This cap closes a small stepper motor, seats its rear bearing and carries a brake. Depths run back from the stator.

- Stator: 42 mm square, corners ground on a 50.99 mm circle. Four M3 screws on a 31 mm square clamp it.
- Bearing: 16 × 5 mm, from 2 mm; then 1.2 mm of washer and shim. Through shaft: 5 mm. Rotor gap: 0.07 mm.
- Windings: eight-sided, 36 mm over flats, 21 inside, to 3.4 mm; leads, 0 to 180 degrees, to 6.6 mm.
- Lead grommet: in the wall at 90 degrees, sill at 7 mm, 7.1 mm wide there and 7.8 at the stator.
- Brake plate: at 9 mm, 39 mm across, 20 mm bore. On a 33 mm circle, two M2.5 screws hold it at 210 and 330; three tips stand out 2.3 mm at 30, 150 and 270.

Brake torque 0.45 N m; 10,000 a year.

With a gap of 0.07 mm, the cap must centre the rotor on the stator itself. Four lugs, 2 mm high, are bored to 51.0 mm in line with the 16 mm bearing seat and grip the stator's corners.

The deep room for the windings and the yearly number suit die-casting in A380, with the seats turned afterwards. Draft is 1 degree outside and 4 inside; the side walls are about 1.5 to 2 mm. The bearing stands in a 20 mm boss with 2 mm of wall.

The seat runs 6.2 mm deep and leaves 0.8 mm of floor. The brake's pilot, 19.9 mm across and 1.2 high, lies right behind it and brings that back to 2 mm. Two bosses thicken the floor to 5 mm for the M2.5 threads, and three 2.9 mm holes take the screw tips, which clock the brake.

The M3 heads would reach under the brake plate's rim, so they are sunk in counterbores 3.6 mm deep. The grommet's notch opens toward the stator with 3 degrees a side, so it needs no slide.

The model, in FreeCAD:

```python
"""Rear cap."""

import math
import FreeCAD as App
import Part
from FreeCAD import Vector

LEAD_IN = 0.3
M3_CLOSE = 3.2
M3_COUNTERBORE = 6.0
M25, M25_CLEAR = 2.5, 2.9
FRAME = 42.3
NEMA_HOLES = 31.0
CAP_CORNER_D = 54.0
REAR_CAP_H = 9.0
LUG_H = 2.0  # four lugs, bored in line with the bearing seat, centre each cap on the stack's ground corners
OUTER_DRAFT, INNER_DRAFT = 1.0, 4.0
CAP_FLOOR = 2.0
CAP_ROOM, CAP_ROOM_DIAGONAL, CAP_ROOM_R = 39.0, 37.0, 3.0  # room for the end turns
CAP_FILLET = 0.8
BOSS_D, BEARING_OFF = 20.0, 2.0  # the bearings stand off the stack's ends
CAP_HOLE_D = 12.0
TIE_SEAT = 3.6
PLATE_BOSS_D, PLATE_BOSS_H, PLATE_BOSS_WEB = 5.5, 5.0, 2.5
BRAKE_PILOT_D, BRAKE_PILOT_H = 19.9, 1.2
STACK_CORNER_D = 51.0
GROMMET_W, GROMMET_H = 8.0, 7.0
NOTCH_DRAFT = 3.0
GROMMET_IN_R = 18.1
GROMMET_L = FRAME / 2 - GROMMET_IN_R
BEARING_D, BEARING_W = 16.0, 5.0  # 625
WAVE_GAP = 0.7
ROTOR_SHIM_T = 0.5  # picked from 0.1 to 1.2 for the gauged stack and rotor, so that the wave washer's gap holds within 0.1
SLEEVES = 3
SLEEVE_CIRCLE = 33.0
SLEEVE_START = 30
STACK_AT = REAR_CAP_H
REAR_BEARING_AT = STACK_AT - BEARING_OFF - BEARING_W
ROTOR_SHIM_AT = REAR_BEARING_AT - WAVE_GAP - ROTOR_SHIM_T
GROMMET_AT = STACK_AT - GROMMET_H


def polar(r, degrees):
    return r * math.cos(math.radians(degrees)), r * math.sin(math.radians(degrees))


def lean(height, degrees):
    return height * math.tan(math.radians(degrees))


CORNER_HOLES = [(x * NEMA_HOLES / 2, y * NEMA_HOLES / 2) for x, y in ((1, 1), (-1, 1), (-1, -1), (1, -1))]
SLEEVE_ANGLES = [SLEEVE_START + 360 / SLEEVES * k for k in range(SLEEVES)]
SLEEVE_HOLES = [polar(SLEEVE_CIRCLE / 2, a) for a in SLEEVE_ANGLES]
SPARE_ANGLES = [a + 180 / SLEEVES for a in SLEEVE_ANGLES]
PLATE_ANGLES = SPARE_ANGLES[1:]  # the brake's own cable takes the first spare place, at 90 degrees
PLATE_HOLES = [polar(SLEEVE_CIRCLE / 2, a) for a in PLATE_ANGLES]


def round_piece(*points):
    """A round piece, from (diameter, z) points of its half section."""
    corners = [Vector(d / 2, 0, z) for d, z in points]
    section = Part.Face(Part.makePolygon(corners + corners[:1]))
    return section.revolve(Vector(0, 0, 0), Vector(0, 0, 1), 360)


def seat(d, mouth, floor):
    """A bore with a lead-in at its mouth."""
    inward = math.copysign(LEAD_IN, floor - mouth)
    return round_piece((0, mouth), (d + 2 * LEAD_IN, mouth), (d, mouth + inward), (d, floor), (0, floor))


def spigot(d, root, tip, edge=LEAD_IN):
    """A round boss with a lead-in at its tip."""
    return round_piece((0, root), (d, root), (d, tip - math.copysign(edge, tip - root)), (d - 2 * edge, tip), (0, tip))


def square_outline(width, z):
    h = width / 2
    return Part.makePolygon([Vector(x, y, z) for x, y in ((-h, -h), (h, -h), (h, h), (-h, h), (-h, -h))])


def room_outline(grow, z):
    """The eight-sided room with round corners, each side moved out by grow."""
    r = CAP_ROOM_R + grow
    sides = (CAP_ROOM / 2 + lean(LUG_H, INNER_DRAFT) - CAP_ROOM_R,
             CAP_ROOM_DIAGONAL / 2 + lean(LUG_H, INNER_DRAFT) - CAP_ROOM_R)
    arcs = []
    for k in range(8):
        a = 45 * k
        here, after = sides[k % 2], sides[(k + 1) % 2]
        along = (after - here * math.cos(math.radians(45))) / math.sin(math.radians(45))
        centre = Vector(*polar(here, a), z) + Vector(*polar(along, a + 90), 0)
        arcs.append([centre + Vector(*polar(r, a + turn), 0) for turn in (0, 22.5, 45)])
    edges = []
    for k, arc in enumerate(arcs):
        edges.append(Part.Arc(*arc).toShape())
        edges.append(Part.LineSegment(arc[2], arcs[(k + 1) % 8][0]).toShape())
    return Part.Wire(edges)


def slot_outline(start, along, length, r, z):
    a = Vector(start.x, start.y, z)
    b = a + along * length
    side = Vector(-along.y, along.x, 0) * r
    return Part.Wire([
        Part.LineSegment(a - side, b - side).toShape(),
        Part.Arc(b - side, b + along * r, b + side).toShape(),
        Part.LineSegment(b + side, a + side).toShape(),
        Part.Arc(a + side, a - along * r, a - side).toShape(),
    ])


def cap_shell(height, screw_bosses=()):
    """The die-cast shell: outer face on z = 0, open side up, the stator's end at z = height."""
    top = height + LUG_H
    draft = lean(top, OUTER_DRAFT)
    shell = Part.makeLoft([square_outline(FRAME, 0), square_outline(FRAME - 2 * draft, top)], True, True)
    shell = shell.common(Part.makeCone(CAP_CORNER_D / 2, CAP_CORNER_D / 2 - draft, top))
    room = Part.makeLoft([room_outline(0, top), room_outline(-lean(top - CAP_FLOOR, INNER_DRAFT), CAP_FLOOR)], True, True)
    shell = shell.cut(room)
    boss_h, screw_boss_h = height - BEARING_OFF - CAP_FLOOR, PLATE_BOSS_H - CAP_FLOOR
    bosses = [Part.makeCone(BOSS_D / 2 + lean(boss_h, INNER_DRAFT), BOSS_D / 2, boss_h, Vector(0, 0, CAP_FLOOR))]
    for x, y in screw_bosses:  # webbed to the corner's wall
        corner = Vector(math.copysign(1, x), math.copysign(1, y), 0).normalize()
        r = PLATE_BOSS_D / 2
        bosses.append(Part.makeLoft([
            slot_outline(Vector(x, y, 0), corner, PLATE_BOSS_WEB, r, CAP_FLOOR),
            slot_outline(Vector(x, y, 0), corner, PLATE_BOSS_WEB, r - lean(screw_boss_h, INNER_DRAFT), PLATE_BOSS_H),
        ], True, True))
    shell = shell.multiFuse(bosses).removeSplitter()
    floor_edges = [e for e in shell.Edges if abs(e.CenterOfMass.z - CAP_FLOOR) < 0.01]
    return shell.Solids[0].makeFillet(CAP_FILLET, floor_edges)


def lead_notch():
    """The lead notch, open at the stator's end."""
    height = GROMMET_H + LUG_H
    foot = GROMMET_W / 2 - lean(GROMMET_H, NOTCH_DRAFT)
    top = foot + lean(height, NOTCH_DRAFT)
    points = ((-foot, 0), (foot, 0), (top, height), (-top, height), (-foot, 0))
    outline = Part.makePolygon([Vector(x, FRAME / 2, GROMMET_AT + z) for x, z in points])
    return Part.Face(outline).extrude(Vector(0, -GROMMET_L, 0))


def hole(d, x=0, y=0):
    """A drill through the whole cap."""
    return Part.makeCylinder(d / 2, REAR_CAP_H + LUG_H + BRAKE_PILOT_H + 2, Vector(x, y, -BRAKE_PILOT_H - 1))


cap = cap_shell(REAR_CAP_H, PLATE_HOLES)
cap = cap.fuse(spigot(BRAKE_PILOT_D, 0, -BRAKE_PILOT_H)).removeSplitter()
cap = cap.cut(seat(STACK_CORNER_D, REAR_CAP_H + LUG_H, REAR_CAP_H))
cap = cap.cut(seat(BEARING_D, REAR_CAP_H - BEARING_OFF, ROTOR_SHIM_AT))
cap = cap.cut(lead_notch())
cap = cap.cut(hole(CAP_HOLE_D))
for x, y in PLATE_HOLES:
    cap = cap.cut(hole(M25, x, y))
for x, y in SLEEVE_HOLES:  # the tips of the brake's screws clock it here
    cap = cap.cut(hole(M25_CLEAR, x, y))
for x, y in CORNER_HOLES:
    cap = cap.cut(hole(M3_CLOSE, x, y))
    cap = cap.cut(Part.makeCylinder(M3_COUNTERBORE / 2, TIE_SEAT, Vector(x, y, 0)))

result = cap.removeSplitter()
Part.show(result)
```
